Two hull walls of a tracked robot need a tie at their top edge, just behind the arm's turret. It is fitted after the arm and comes off again to let the arm out.

Datum: turret axis, at the top of the turret's fixed plate; y to the rear, z up, mm.
- Walls: inner faces 226 apart. Each has two countersunk M4 holes at y 60.7, z 9 and 20.
- Turning foot of the arm: radius 49 about the axis.
- Deck sheet: front edge at y 67.2, top face at z 28.
- Arm plates sweep past above z 32.
- Load: the robot's weight, 736 N (75 kg), squeezing the walls together when it lies on its side.
- Outdoors, wet and gritty.
- Two a year.

A plain flat bar does this job. The space between the arm's foot and the deck is 18 mm deep, and a 12 mm thick bar centred on the screws leaves 5.7 mm to the foot and 0.5 mm to the deck's edge. At 25 mm high it spans z 3 to 28: level with the deck, 4 mm under the arm's plates and 3 mm above the turret plate.

Squeezed by 736 N, its 300 mm² section sees 2.5 MPa, so 6061-T6 is ample.

It is sawn from 25 × 12 flat bar and milled to 226 mm, because that length sets the distance between the walls. Each end has two M4 threads 10 mm deep, with 4 mm of metal on either side. They sit 1 mm below the middle of the height, so the bar has a right way up.

The model, in CadQuery:

```python
"""Top bar. The origin is the bar's middle, at y 60.7, z 15.5 from the turret datum; the axes point the same way."""

import math
import cadquery as cq

PITCH = {2: 0.4, 2.5: 0.45, 3: 0.5, 4: 0.7, 5: 0.8, 6: 1, 8: 1.25}  # ISO metric coarse
HULL_W, WALL = 250, 12
INSIDE_W = HULL_W - 2 * WALL
BAR_SCREWS = 11
TOP_BAR_H, TOP_BAR_T = 25, 12


def tapped(point, way, m, depth):
    """A blind tapped hole from a point along way, with its drilled core and tip."""
    core = round(m - PITCH[m], 2)
    drilled = depth + 3 * PITCH[m]
    tip = drilled + core / 2 * math.tan(math.radians(20))
    return (
        cq.Workplane(cq.Plane(origin=point, xDir=way, normal=(0, 0, 1)))
        .polyline([(0, 0), (0, m / 2), (depth, m / 2), (depth, core / 2), (drilled, core / 2), (tip, 0)])
        .close()
        .revolve(360, (0, 0), (1, 0))
    )


BAR_ENDS = [-1 + v * BAR_SCREWS / 2 for v in (-1, 1)]

bar = cq.Workplane("XY").box(INSIDE_W, TOP_BAR_T, TOP_BAR_H)
for side in (-1, 1):
    for z in BAR_ENDS:
        bar = bar.cut(tapped((side * INSIDE_W / 2, 0, z), (-side, 0, 0), 4, 10))

result = bar
```
